- The still part of a grab's rotator: it joins the hanging eye to the slewing ring and passes oil to the turning side.
- Datum: top of the ring's inner race.
- Inner race: bore 145 mm, eight M16 threads on a 175 mm circle; greased from above through two holes at radius 98 mm, 28° apart and midway between two neighbouring threads.
- Eye above: its eight screws pass through into the race; its ring spigot is 120 mm across, 110 mm inside and 4 mm long.
- Turning sleeve: 70 to 191 mm below, with seals for a 130 mm shaft and oil grooves 112 and 148 mm below.
- Motor plate: top face 191 mm below, with a 4 mm deep, 130 mm recess; four M12 screws and two 12 mm dowels at radius 46 mm, two oilways at radius 40 mm. The oilways are 90° apart, with a dowel opposite each and the screws midway between.
- Hoses: two G3/4, two G1/2, from the side.
- Loads: 80 kN hanging, 25 kN·m tilt, 1.94 kN·m turning.
- Oil: 35 MPa, 188 l/min at most.
- 40 a year.

One piece carries both the load and the oil, so no joint between head and stem has to seal at 35 MPa. It is turned from 42CrMo4, which can be induction hardened where the seals run; the stem is then ground.

The head is a 230 × 65 mm disc, clamped between eye and ring by the eight through screws. Below it a 145 mm pilot centres the ring, and a 130 mm stem runs down to 195 mm, into the plate's recess. Relief grooves let the grinding wheel run out at both shoulders.

Four oilways run down at radius 40 mm, drilled from the recess on top and closed there by plugs. The two for the shells are 19 mm, with 18 mm cross holes, which keeps 188 l/min to 12.3 m/s and leaves 15 mm of wall to the stem's surface. The cross holes in the stem are countersunk to 22 mm, because the seals slide over them during assembly. Two sunk nipples feed the ring's grease holes.

The part in CadQuery (millimetres):

```python
"""Rotator head. Stands on the slewing ring at z = 0, and runs on downward as the stem of the swivel."""

import cadquery as cq
from math import cos, radians, sin, tan

# threads: diameter, pitch, drill
M12 = (12, 1.75, 10.2)
M10_FINE = (10, 1, 9)
G14, G12, G34 = (13.16, 1.337, 11.8), (20.96, 1.814, 19), (26.44, 1.814, 24.5)  # ISO 228 pipe threads
PORT_THREAD, PORT_DRILL = 16, 22  # depths of an ISO 1179 port
LEAD_IN = 1  # chamfer at the recess's mouth and the pilot's end
SEAL_LEAD = 30  # degrees of a lead-in that a seal passes
DRILL_POINT, REAM_STOCK = 0.5 / tan(radians(118 / 2)), 0.5  # in diameters; on the diameter
LIGHT_PRESS = 0.03


def polar(radius, angle, about=(0, 0)):
    return about[0] + radius * cos(radians(angle)), about[1] + radius * sin(radians(angle))


RELIEF_W = 5
FLANGE_Z = 1787
FLANGE_FLOOR = 23
RING_BORE = 145
RING_H = 45
RING_STEP = 5
INNER_BOLTS = 8
INNER_PCD = 175
RING_Z = FLANGE_Z + FLANGE_FLOOR
HEAD_D, HEAD_H, HEAD_Z = 230, 65, RING_Z + RING_STEP + RING_H
STEM_D, STEM_L, STEM_SHOULDER, HEAD_PILOT = 130, 195, 69.5, RING_BORE - 0.05
STEM_FIT = STEM_D - 0.05
STEM_LEAD = 1.5
HEAD_PORT_Z, HEAD_PORT_FACE, OILWAY_R = 33, 112, 40
FEED_D, FEED_SINK = 18, 22  # for the 188 l/min that return on opening; countersunk and polished where the seals pass
FEED_PAST = 4  # each oilway ends so far past the axis of its cross hole, and leaves 5 over the plate's screw holes
# plugs: thread, length, collar, high, key
LARGE_PLUG, SMALL_PLUG = (G12, 14, 26, 4, 10), (G14, 12, 18, 3, 6)  # DIN 908; their collars seal on the floor of the head's recess
PLUG_RUN_OUT = 3
GREASE_ANGLES, GREASE_RECESS = (211, 239), (20, 6)  # two sunk nipples for the slewing ring
GREASE_THREAD, GREASE_WAY_R = 8, 98
CLOSE_Z, OPEN_Z = 1748, 1712  # ring grooves of the sleeve; like FLANGE_Z, RING_Z and HEAD_Z, heights in the whole grab, where this part's z = 0 lies at 1860
SHELL_PORTS, MOTOR_PORTS = {135: CLOSE_Z, 45: OPEN_Z}, (0, 90)  # round the head
EYE_SPIGOT = (120, 4)
HEAD_FLOOR = HEAD_H - EYE_SPIGOT[1] - 1
PLATE_SCREWS = [polar(46, a) for a in (45, 135, 225, 315)]
PLATE_THREAD, PLATE_RELIEF = (26, 30), (13.5, 6)  # tapped and drilled depth; the thread starts under a relief, so that the screws stretch over 13.5
PLATE_DOWELS, PLATE_DOWEL, PLATE_DOWEL_DEPTH = [polar(46, a) for a in (180, 270)], (12, 50), 17
GREASE_HOLE = 5


def turned(points):
    """A profile of (radius, z), turned about Z."""
    return cq.Workplane("XZ").polyline(points).close().revolve(360, (0, 0), (0, 1))


def seal_lead(width):
    return width / tan(radians(SEAL_LEAD))


def radial(radius, angle, z):
    """A place on a round face: Z points outward, X along the axis."""
    return cq.Location(cq.Plane((*polar(radius, angle), z), (0, 0, 1), (*polar(1, angle), 0)))


def from_below(point, z):
    """A place on a face that looks down."""
    return cq.Location((*point, z), (1, 0, 0), 180)


def sunk(d, depth):
    """A hole with a flat floor."""
    return cq.Workplane("XY").circle(d / 2).extrude(-depth)


def drilled(d, depth):
    """A hole that ends in the point of a twist drill."""
    return turned([(0, 0), (d / 2, 0), (d / 2, -depth), (0, -depth - DRILL_POINT * d)])


def tapped(thread, depth, drill_depth):
    d, _, drill = thread
    return sunk(d, depth).union(drilled(drill, drill_depth))


def reamed(d, depth):
    return sunk(d, depth).union(drilled(round(d - REAM_STOCK, 1), depth))


def spot_face(d):
    """Clears the way above a seat."""
    return cq.Workplane("XY").circle(d / 2).extrude(10)


def spot_d(thread):
    return round(thread[0] + 13)


def port(thread):
    """A spot-faced hydraulic port."""
    return spot_face(spot_d(thread)).union(tapped(thread, PORT_THREAD, PORT_DRILL))


def bore(part, tool, *places):
    """Cuts the tool out of the part at each place."""
    for place in places:
        part = part.cut(tool.val().moved(place))
    return part


RING_NIPPLES = [radial(HEAD_D / 2 - GREASE_RECESS[1], angle, HEAD_PORT_Z) for angle in GREASE_ANGLES]

floor, pilot, stem, recess = HEAD_FLOOR, HEAD_PILOT / 2, STEM_FIT / 2, EYE_SPIGOT[0] / 2
part = turned([
    (0, -STEM_L),
    (stem - STEM_LEAD, -STEM_L),
    (stem, -STEM_L + seal_lead(STEM_LEAD)),
    (stem, -STEM_SHOULDER - RELIEF_W),  # run-out for the grinding wheel
    (stem - 0.5, -STEM_SHOULDER - RELIEF_W),
    (stem - 0.5, -STEM_SHOULDER),
    (pilot - LEAD_IN, -STEM_SHOULDER),
    (pilot, -STEM_SHOULDER + LEAD_IN),
    (pilot, -RELIEF_W),  # and again under the head
    (pilot - 0.5, -RELIEF_W),
    (pilot - 0.5, 0),
    (HEAD_D / 2, 0),
    (HEAD_D / 2, HEAD_H - 2),
    (HEAD_D / 2 - 2, HEAD_H),
    (recess + LEAD_IN, HEAD_H),
    (recess, HEAD_H - LEAD_IN),
    (recess, floor),
    (0, floor),
])
part = part.cut(
    cq.Workplane("XY")
    .polarArray(INNER_PCD / 2, 22.5, 360, INNER_BOLTS)
    .circle(17.5 / 2)
    .extrude(HEAD_H)
)

feed_sink = turned([(0, 0), (FEED_SINK / 2, 0), (0, -FEED_SINK / 2)])
for angle, z in SHELL_PORTS.items():
    face = radial(HEAD_PORT_FACE, angle, HEAD_PORT_Z)
    part = bore(part, port(G34), face)
    part = bore(part, drilled(FEED_D, HEAD_PORT_FACE - OILWAY_R), face)
    oilway = tapped(G12, LARGE_PLUG[1] + PLUG_RUN_OUT, floor + HEAD_Z - z + FEED_PAST)
    part = bore(part, oilway, cq.Location((*polar(OILWAY_R, angle), floor)))
    feed = drilled(FEED_D, STEM_D / 2 - OILWAY_R).union(feed_sink)
    part = bore(part, feed, radial(STEM_D / 2, angle, z - HEAD_Z))

for angle, seat in zip(GREASE_ANGLES, RING_NIPPLES):
    part = bore(part, spot_face(GREASE_RECESS[0]), seat)
    part = bore(part, tapped(M10_FINE, GREASE_THREAD, GREASE_THREAD + 4), seat)
    part = bore(part, drilled(GREASE_HOLE, HEAD_PORT_Z), from_below(polar(GREASE_WAY_R, angle), 0))

for angle in MOTOR_PORTS:
    face = radial(HEAD_PORT_FACE, angle, HEAD_PORT_Z)
    part = bore(part, port(G12), face)
    part = bore(part, drilled(10, HEAD_PORT_FACE - OILWAY_R), face)
    oilway = tapped(G14, SMALL_PLUG[1] + PLUG_RUN_OUT, floor + STEM_L)
    part = bore(part, oilway, cq.Location((*polar(OILWAY_R, angle), floor)))

screw_hole = tapped(M12, *PLATE_THREAD).union(drilled(*PLATE_RELIEF))
part = bore(part, screw_hole, *[from_below(point, -STEM_L) for point in PLATE_SCREWS])
dowel_hole = reamed(PLATE_DOWEL[0] - LIGHT_PRESS, PLATE_DOWEL_DEPTH)
part = bore(part, dowel_hole, *[from_below(point, -STEM_L) for point in PLATE_DOWELS])

result = part
```
